- Closes the greased gear head of a powered prosthetic elbow, in sight of the wearer.
- Datum: the upper arm's axis at the height of the elbow's axis; x forward, y across, z up.
- Below it: a housing 48 mm across, its rim at z = 0.
- Fastening points: two M2.5 threads at (-9, ±14.5) in the gear frame's top face, z = 15. The frame there is 43 mm across, its top edge chamfered 1.5 mm.
- Inside: a worm wheel 31 mm across and 9 mm wide turns about x = 5, z = 0.
- At each side a housing lug of 14 mm radius stands round that same centre, out to y = ±24. A 4.2 mm fillet joins it to the housing's rim in front and behind. The forearm's straps swing from y = ±24.8 outward.
- A lead whose plug needs a 6 mm hole enters from above at (16.5, -6.5).
- It comes off whenever the limit switches are set.
- 400 a year.

I want a thin dome that a two-part mould can release, so every opening faces up or down. ABS suits a visible cover and takes the skin colour in the material.

The dome is 48 mm across like the housing, its top at z = 22 mm, with a 1.6 mm wall, an 11 mm crown radius and 1° of draft. Inside, almost 5 mm remains above the wheel. The frame's chamfered top edge sets the crown's radius: 12 mm would leave only 0.1 mm there, no more than a moulding's scatter, and 11 mm leaves 0.35 mm. Away from the lugs the rim stands 0.4 mm off the housing, so that the cover rests on its screw posts and not on its edge.

At each side an arch of 16 mm radius clears the lug's round by 2 mm. Left square, the arches' four lower corners would stand only 0.03 mm off the fillets at its foot, and the cover might rest there instead of on its posts. Each corner therefore has a 1 mm chamfer, which leaves 0.3 mm. Because the arches run out at the rim, they need no side cores.

The two screws sit in tapered wells with 2 mm floors, directly on the frame's top face, which keeps their heads below the crown. The 6 mm lead hole is parallel to the mould's opening.

The model, in CadQuery:

```python
"""Head cover."""

from math import radians, tan
import cadquery as cq

CLEARANCE = {2: 2.4, 2.5: 2.9, 3: 3.4, 4: 4.5, 5: 5.5, 6: 6.6}
DRAFT = 1


ELBOW_HEIGHT = 65
PIVOT_X = 5
HOUSING_D = 48
FRAME_TOP = 80
COVER_SCREWS = [(-9, -14.5), (-9, 14.5)]
COVER_GAP, COVER_H, COVER_R, COVER_WALL, COVER_NOTCH, NOTCH_CHAMFER = 0.4, 22, 11, 1.6, 16, 1
COVER_INLET, INLET_D = (16.5, -6.5), 6  # the battery lead's plug passes it


def cover_dome(wall=0.0, past=0.0):
    r, top = HOUSING_D / 2 - wall, COVER_H - wall
    return (
        cq.Workplane("XZ")
        .polyline([(0, COVER_GAP - past), (r, COVER_GAP - past), (r - top * tan(radians(DRAFT)), top), (0, top)])
        .close()
        .revolve(360, (0, 0), (0, 1))
        .faces(">Z")
        .edges()
        .fillet(COVER_R - wall)
    )


def cover_notches():
    return (
        cq.Workplane("XZ", origin=(PIVOT_X, 30, 0))
        .circle(COVER_NOTCH)
        .extrude(60)
        .cut(cq.Workplane("XY").box(60, 12, 60))
    )


def notch_chamfers():
    """They keep the arches' lower corners off the fillets at the lugs' feet."""
    half = COVER_NOTCH + NOTCH_CHAMFER  # at the rim
    return (
        cq.Workplane("XZ", origin=(PIVOT_X, 30, COVER_GAP))
        .polyline([(-half - 1, -1), (half + 1, -1), (half - 2, 2), (2 - half, 2)])
        .close()
        .extrude(60)
    )


COVER_SEAT = FRAME_TOP - ELBOW_HEIGHT + 2


def cone(r1, r2, height, at):
    return cq.Workplane(obj=cq.Solid.makeCone(r1, r2, height, cq.Vector(*at)))


cover = (
    cover_dome()
    .cut(cover_dome(COVER_WALL, 1))
    .cut(cover_notches())
    .cut(notch_chamfers())
)
for at in COVER_SCREWS:
    cover = cover.union(cone(4, 4.2, 10, (*at, COVER_SEAT - 2)).intersect(cover_dome(COVER_WALL / 2)))
for at in COVER_SCREWS:
    cover = cover.cut(cone(2.6, 2.8, 10, (*at, COVER_SEAT)))

screw_holes = (
    cq.Workplane("XY", origin=(0, 0, COVER_SEAT))
    .pushPoints(COVER_SCREWS)
    .circle(CLEARANCE[2.5] / 2)
    .extrude(-2)
)
inlet = cq.Workplane("XY", origin=(*COVER_INLET, COVER_H)).circle(INLET_D / 2).extrude(-9)

result = cover.cut(screw_holes).cut(inlet)
```
